Stores of up to 5 kg hang under each wing of a target drone, from a pylon that two M5 screws hold. The wing's skin is thin plastic and its ribs are plywood. Each screw needs something solid to pull on.

Datum: top face of the pylon, at one screw; z up.

- A plywood rib, 12 mm thick, stands directly over the screws. Its lower edge is 6.5 to 8 mm above the datum, and it can be slotted from below.
- The outer skin lies 3 to 5 mm above the datum and must not be squeezed. It has an 18 mm hole here.
- The screw enters from below, through 2 mm of pylon, and is 12 mm long.
- A hard landing pulls down on one screw with up to 1.2 kN.
- Pylons are changed often.
- 800 a year.

The screw's pull has to reach the rib without touching the skin. A post does this: its foot stands on the pylon, it passes the skin's hole, and its upper part is glued into a slot in the rib.

I saw it from 12 mm square 6061-T6 bar, which matches the rib's thickness. The square also keeps it from turning as the screw is tightened, and its 17 mm diagonal clears the 18 mm hole.

At 26 mm long it has at least 18 mm inside the rib. Two glued sides give 2 × 12 × 18 = 432 mm², so 1.2 kN makes 2.8 MPa.

It is tapped M5 from end to end. The screw holds in 10 mm of metal thread, twice its diameter, which stands up to frequent changes.

The part in OpenSCAD (millimetres):

```openscad
// Pylon insert.

$fn = 96;

INSERT_W = 12;
INSERT_L = 26;
HOLE_D = 5;
eps = 0.01;

difference() {
    translate([-INSERT_W / 2, -INSERT_W / 2, 0])
        cube([INSERT_W, INSERT_W, INSERT_L]);
    translate([0, 0, -eps])
        cylinder(d = HOLE_D, h = INSERT_L + 2 * eps);
}
```
